A small servo motor drives its gear train through this pinion, at up to 20,000 rpm and 17 mN m at stall, in grease. The motor's 1.5 mm shaft stands 3.4 mm out of its front face, past a 0.8 mm nose, and motor and pinion go in together through a 5 mm hole. The mating wheel has 55 teeth of module 0.3, pressure angle 25°, profile shift -0.85 and 16.6 mm over the tips; it lies from 1.5 to 2.3 mm above the motor's face, 9.5 mm from the shaft, and should turn about six times slower. Yearly need: 50,000.

Six to one against 55 teeth means nine teeth. At 25° a nine-tooth pinion is undercut unless its profile is shifted by 0.2 or more. I shift it by 0.45, which also thickens the roots: they are 2.22 mm across and leave a 0.37 mm wall round the bore.

The tooth force is only 17 / 1.35 = 13 N, so free-cutting brass is enough, and it turns, drills and hobs quickly.

The bore is 1.48 mm, a press fit on the shaft that must carry 17 / 0.75 = 23 N at its surface. The wheel needs only 0.8 mm of tooth, but the pinion is 2 mm long to give the press fit its grip and to allow for its height on the shaft. At 3.5 mm over the tips it passes the 5 mm hole.

CAD program (build123d, mm):

```python
"""Motor pinion. Its lower end lies on z = 0, which is 1.1 mm above the motor's face."""

import math
from collections import namedtuple
from build123d import *

MOTOR_SHAFT_D = 1.5
Gear = namedtuple("Gear", "module teeth shift tip_d")
MOTOR_PINION = Gear(0.3, 9, 0.45, 3.5)
PRESSURE_ANGLE, BACKLASH = 25, 0.01  # off the thickness of each tooth
PRESS = 0.02
MOTOR_PINION_L = 2


def polar(r, degrees):
    return r * math.cos(math.radians(degrees)), r * math.sin(math.radians(degrees))


def root_d(gear):
    return gear.module * (gear.teeth - 2.5 + 2 * gear.shift)


def flank(gear, inner_d, outer_d, thinning):
    """(radius, half the tooth's width in degrees) from inner_d to outer_d."""
    alpha = math.radians(PRESSURE_ANGLE)
    base_r = gear.module * gear.teeth / 2 * math.cos(alpha)
    at_pitch = (math.pi / 2 + 2 * gear.shift * math.tan(alpha) - thinning / gear.module) / gear.teeth
    points = []
    for k in range(5):
        r = (inner_d + (outer_d - inner_d) * k / 4) / 2
        roll = math.acos(min(base_r / r, 1))
        points.append((r, math.degrees(at_pitch + math.tan(alpha) - alpha - math.tan(roll) + roll)))
    return points


def teeth_sketch(gear):
    """The outline of a spur gear, with a tooth on +x."""
    points = flank(gear, root_d(gear), gear.tip_d, BACKLASH)
    (root_r, root_half), (tip_r, tip_half), pitch = points[0], points[-1], 360 / gear.teeth
    with BuildSketch() as outline:
        with BuildLine():
            for k in range(gear.teeth):
                a = k * pitch
                Spline([polar(r, a - half) for r, half in points])
                ThreePointArc(polar(tip_r, a - tip_half), polar(tip_r, a), polar(tip_r, a + tip_half))
                Spline([polar(r, a + half) for r, half in reversed(points)])
                ThreePointArc(polar(root_r, a + root_half), polar(root_r, a + pitch / 2), polar(root_r, a + pitch - root_half))
        make_face()
    return outline.sketch


with BuildPart() as part:
    extrude(teeth_sketch(MOTOR_PINION), amount=MOTOR_PINION_L)
    Hole((MOTOR_SHAFT_D - PRESS) / 2)

result = part.part
```
